Two upright ribs keep the flat rear wall of a vacuum oven's chamber from caving in. Measure in mm from the centre of that wall's outer face.
- Chamber: 3 mm 316L, 362 high outside, up to 250 °C. Folded and welded, it may be off its size by 1 on each side.
- The ribs stand at 80 left and right. A heater pad 100 wide lies between them.
- Each supports a 157 wide band of wall, 356 high inside, against 0.101 N/mm².
- The load at its ends must pass into the chamber's roof and floor, where heater pads come within 17 of the wall's outer face.
- A supporting leg, 32 wide, is fixed to each rib's outer face, 35 behind the wall, at 62 and 92 below centre. It carries about 150 N.
- Insulation begins 36 behind the wall and 40 above and below the chamber.
- Hooks of a sling must find a hold near both ends.
- 1,600 a year.

Each rib takes 0.101 × 157 = 15.9 N per mm of height. As a beam over 356 mm that is 15.9 × 356² / 8 = 252,000 N·mm. A channel 50 wide, 35 high and 2.5 mm thick, with the wall it is welded to, has about 5,000 mm³ and sees 50 MPa at mid-height.

The ends decide more than the middle. If the rib stopped at the wall's edge, its 2.8 kN at each end would have to pass through the corner weld of the thin back. So the legs run on as horns, 8 mm high, that reach 16 mm forward over roof and floor. That stays 1 mm short of the heater pads. Stress there is estimated at 89 MPa and still has to be tested.

The horns stand 364.2 mm apart, because a chamber may come out 364 mm high; a gap of 362.2 mm, cut to the chamber's nominal height, would be 1.8 mm too close for that one. With horns 8 mm high the whole rib is 380.2 mm long. On a chamber of 362 mm each horn stands 1.1 mm off roof or floor, and on one of 360 mm it stands 2.1 mm off. Where the space is more than 0.5 mm, a strip of 304 sheet that fills it, no longer than the horn, is laid under the horn and welded to both. The 89 MPa is estimated for a horn close on roof or floor; the thickest strip lengthens the load's arm to the middle of the horn from 4.1 to 6.1 mm, and the stress there is higher. The test has to include a horn on the thickest strip.

It is laser cut and folded from 304, which expands nearly like the chamber, and passivated after welding. The flat outer web gives the leg its seat. Holes of 10 mm through both legs, 171 mm from the middle, take the sling's hooks.

CAD program (OpenSCAD, mm):

```openscad
// Back stiffener. Its legs reach over roof and floor as horns; the holes take the hooks of a sling.
// Drawn lying down: x runs up the wall and z points back from its outer face. The origin is the rib's middle, 80 beside the wall's centre.

$fn = 96;

WELD_PLAY = 0.2;
BOX_PLAY = 1;  // on each side: what the folded and welded chamber may be off its size
CHAMBER_H = 356;
WALL = 3;
OUT_H = CHAMBER_H + 2 * WALL;
CHANNEL_H = 35;
RIB_W = 50;
RIB_WALL = 2.5;
HORN_L = 16;
HORN_H = 8;
HORN_GAP = OUT_H + 2 * BOX_PLAY + WELD_PLAY;  // passes over the highest chamber; on others strips are welded in under the horns
SLING_D = 10;
SLING_RISE = 19;
eps = 0.01;


// A rectangle that stands on y = 0, with its upper corners rounded.
module arch(width, height, r) {
    hull() {
        translate([-width / 2, 0])
            square([width, height - r]);
        for (s = [-1, 1])
            translate([s * (width / 2 - r), height - r])
                circle(r);
    }
}


// A U section along x that stands on its legs, with bends of inside radius t.
module channel(length, width, height, t) {
    rotate([90, 0, 90])
        linear_extrude(length, center = true)
            difference() {
                arch(width, height, 2 * t);
                translate([0, -eps])
                    arch(width - 2 * t, height - t + eps, t);
            }
}


difference() {
    translate([0, 0, -HORN_L])
        channel(HORN_GAP + 2 * HORN_H, RIB_W, CHANNEL_H + HORN_L, RIB_WALL);

    // between the horns
    translate([-HORN_GAP / 2, -RIB_W / 2 - eps, -HORN_L - eps])
        cube([HORN_GAP, RIB_W + 2 * eps, HORN_L + eps]);

    // sling holes
    for (s = [-1, 1])
        translate([s * (OUT_H / 2 - SLING_D), 0, SLING_RISE])
            rotate([90, 0, 0])
                cylinder(d = SLING_D, h = 2 * RIB_W, center = true);
}
```
